The cover of a motor starter's steel enclosure is held by one M5 screw at each end. Design the piece on the cover that takes the screw's head. Datum: the screw's axis, and the top of the step round the cover's edge.
- Cover: its 1 mm steel end wall rises 11 mm from the axis. The step runs 5 mm out from the wall, with a 1.5 mm radius in the corner between them.
- Screw: M5 × 20, with a 10 mm plain washer and a spring washer, driven from the front. Its mating thread starts 10 mm below the step.
- Load: the 2.95 kg starter may be lifted by its cover, which puts 14.5 N on each screw.
- Earth: the cover is earthed through these screws, within 0.1 Ω.
- Room: 19 mm outward from the axis.
- Quantity: 40,000 a year.

The screw stands 11 mm off the wall, so the lug is an angle: one leg for the washer, one against the cover. At 40,000 a year it is stamped and bent from 2 mm DC01, which spot welds to the cover and conducts to earth. It is painted with the cover, but the washer's seat is masked to keep the earth path bare.

Lifting gives 14.5 N × 10 mm = 145 N·mm at the upright leg. A section 19 × 2 mm then sees 145 / 12.7 = 11 MPa.

Tightening is far worse. At a usual 2 N·m the M5 screw pulls about 2 / (0.2 × 0.005) = 2,000 N. With nothing in the 10 mm between the lug and the thread, the same section would see 2,000 × 10 / 12.7 = about 1,600 MPa, over five times the 280 MPa at which DC01 yields at most, and the lug would bend. So a steel sleeve round the screw fills the gap, 10 mm long, 5.5 mm in the bore and 9 mm outside. Its 40 mm² section takes the clamping force at 2,000 / 40 = 50 MPa, and it clears the step's edge by 1.5 mm. It is turned from low-carbon steel and projection welded under the lug, so it can't get lost when the cover is off.

The sleeve's lower end is masked like the washer's seat, because paint would creep there and slacken the screw. The designer of the mating thread's piece is asked to leave a 10 mm circle round the thread bare too.

The 5.5 mm hole clears the M5 screw. The nose is rounded to 5.5 mm about the same axis, which supports the whole 10 mm washer. From there the sides spread at 45° to 19 mm, so the upright leg has a flat about 8.5 mm high for the welds. The bend is 3.5 mm outside and clears the cover's 1.5 mm corner, so the upright leg can lie flat on the wall.

CAD program (FreeCAD, mm):

```python
"""Cover lug."""

import FreeCAD as App
import Part
from FreeCAD import Vector
from math import cos, radians, sin, tan

CLEAR = {3: 3.4, 3.5: 3.9, 4: 4.5, 5: 5.5, 6: 6.6}  # clearance holes
COVER_L = 190
LUG_T, LUG_BEND, LUG_W, LUG_H, LUG_NOSE, LUG_CHAMFER = 2, 1.5, 19, 12, 5.5, 2.5
LUG_Y = 106
LUG_TAPER = 3
SLEEVE_D, SLEEVE_L = 9, 10  # fills the gap between the lug and the mating thread


def mirrored(right):
    """A whole outline from the corners of its right half."""
    return right + [(-x, *rest) for x, *rest in reversed(right) if x]


def profile(corners):
    """A face through corners (x, y, radius)."""
    points = [Vector(x, y, 0) for x, y, r in corners]
    bends = []
    for i, (x, y, r) in enumerate(corners):
        p = points[i]
        a = (points[i - 1] - p).normalize()
        b = (points[(i + 1) % len(points)] - p).normalize()
        half = a.getAngle(b) / 2
        reach = r / tan(half)
        middle = p + (a + b).normalize() * (r / sin(half) - r)
        bends.append((p + a * reach, middle, p + b * reach, r))

    edges = []
    for i, (start, middle, end, r) in enumerate(bends):
        if r:
            edges.append(Part.Arc(start, middle, end).toShape())
        edges.append(Part.LineSegment(end, bends[(i + 1) % len(bends)][0]).toShape())
    return Part.Face(Part.Wire(edges))


LUG_REACH = LUG_Y - COVER_L / 2
LUG_SECTION = [
    (-LUG_NOSE - 2, 0, 0),
    (LUG_REACH, 0, LUG_BEND + LUG_T),
    (LUG_REACH, LUG_H, 0),
    (LUG_REACH - LUG_T, LUG_H, 0),
    (LUG_REACH - LUG_T, LUG_T, LUG_BEND),
    (-LUG_NOSE - 2, LUG_T, 0),
]
LUG_TIP = [(0, -LUG_NOSE / cos(radians(45)), LUG_NOSE), (LUG_W / 2, LUG_W / 2 - LUG_NOSE / cos(radians(45)), LUG_TAPER)]
hole = CLEAR[5]

# Bent sheet, its section in the YZ plane
angle = profile(LUG_SECTION).extrude(Vector(0, 0, LUG_W))
angle.Placement = App.Placement(Vector(-LUG_W / 2, 0, 0), App.Rotation(Vector(1, 1, 1), 120))

outline = profile(mirrored(LUG_TIP + [(LUG_W / 2, LUG_REACH, 0)]))
angle = angle.common(outline.extrude(Vector(0, 0, LUG_H))).removeSplitter()

top_corners = [
    e for e in angle.Edges
    if abs(e.CenterOfMass.z - LUG_H) < 1e-4 and abs(abs(e.CenterOfMass.x) - LUG_W / 2) < 1e-4
]
angle = angle.makeChamfer(LUG_CHAMFER, top_corners)
# Sleeve welded under the lug, which takes the screw's clamping force
under = Vector(0, 0, -SLEEVE_L)
angle = angle.fuse(Part.makeCylinder(SLEEVE_D / 2, SLEEVE_L, under))
angle = angle.cut(Part.makeCylinder(hole / 2, SLEEVE_L + LUG_T, under))

result = angle
Part.show(result)
```
